A robot's lid is a folded shell of 1.5 mm aluminium, open at both ends. This piece closes the front end watertight and carries the lid's two hinges. Heights are from the top of the squeezed gasket on the tub's rim. The shell is 426 wide inside, its roof's underside is at 28.8, and its inner corners have a 1.5 mm radius. At the foot, at height 0, its sides turn outward over the gasket, round a 3 mm radius.

The gasket's band starts 4 mm behind the lid's front face, is 11 wide, and presses up with 70 kPa. Each hinge leaf has two M4 screws at height 15.3, 22 apart, centred 137 left and right of the middle, and passes on 4 N m of friction. The lid is hosed down daily. 200 a year.

The piece has to fill an opening, meet a gasket and hold hinge screws. A laser-cut strip with one fold does all three. It is of the shell's own metal, 1.5 mm 5052, so that both melt alike in the weld, and it is powder coated with the lid.

It is 426 wide, and its top corners are rounded 1.5 to follow the shell's bends, so the seam has no gap there. The lower corners are square, where the shell's sides curve away from them. That leaves a wedge at each end of the lip, 3 mm wide at the bottom and 3 high, right over the gasket. The weld has to fill it along the whole depth of the lip and be dressed flat, or water runs in over the gasket. The lower edge turns in by 13 mm as a flat lip, which covers 9 mm of the gasket's band. At 70 kPa the lip bends with only about 13 MPa.

The sheet is too thin to tap. Four 5.4 mm holes take self-clinching M4 nuts from inside, so the screws pull them tighter into the sheet. A hinge's 4 N m over the 6 mm from screw to leaf edge gives about 330 N a nut.

The model, in build123d:

```python
"""Lid front. The top of the squeezed gasket is z = 165.7; the outer face is y = 0, and the lid lies behind it, toward -y."""

from build123d import *

CLINCH_HOLE = {4: 5.4, 5: 6.4, 6: 8.7}
RIM_Z = 163
RIM_W = 15
THIN_T = 1.5
LID_Z = 196
LID_HALF = 214.5
GASKET_T = 2.7
LID_SEAT = RIM_Z + GASKET_T
HINGE_X = 137
HINGE_Z = 165
HINGE_SCREWS = (22, 32)
SIDES = (-1, 1)


def outline(corners):
    """A closed sketch through corners (x, y) or (x, y, radius)."""
    with BuildSketch() as sketch:
        Polygon(*[c[:2] for c in corners], align=None)
        for corner in corners:
            if len(corner) > 2:
                fillet(sketch.vertices().sort_by_distance((*corner[:2], 0))[0], corner[2])
    return sketch.sketch


def folded(points, thickness):
    """The section of a sheet that is folded at an inner radius of one thickness. The metal lies to the right of the line through points."""
    ways = [(Vector(b) - Vector(a)).normalized() for a, b in zip(points, points[1:])]
    rights = [Vector(way.Y, -way.X) for way in ways]
    near, far = [], []
    for k, point in enumerate(points):
        before, after = rights[max(k - 1, 0)], rights[min(k, len(rights) - 1)]
        across = Vector(point) + (before + after) * (thickness / (1 + before.dot(after)))
        radii = ((), ()) if k in (0, len(ways)) else ((thickness,), (2 * thickness,))[::1 if before.cross(after).Z > 0 else -1]
        near.append((*point, *radii[0]))
        far.append((across.X, across.Y, *radii[1]))
    return outline(near + far[::-1])


HINGE_HOLES = [side * HINGE_X + end * HINGE_SCREWS[0] / 2 for side in SIDES for end in SIDES]
diameter = CLINCH_HOLE[4]
holes = [(x, HINGE_Z + HINGE_SCREWS[1] / 2) for x in HINGE_HOLES]

top = LID_Z - THIN_T
with BuildPart() as end:
    extrude(Plane.YZ * folded([(0, top), (0, LID_SEAT), (2 - RIM_W, LID_SEAT)], THIN_T), amount=LID_HALF - THIN_T, both=True)
    fillet(end.edges().filter_by(Axis.Y).group_by(Axis.Z)[-1], THIN_T)
    with BuildSketch(Plane.XZ):
        with Locations(*holes):
            Circle(diameter / 2)
    extrude(amount=THIN_T, mode=Mode.SUBTRACT)

result = end.part
```
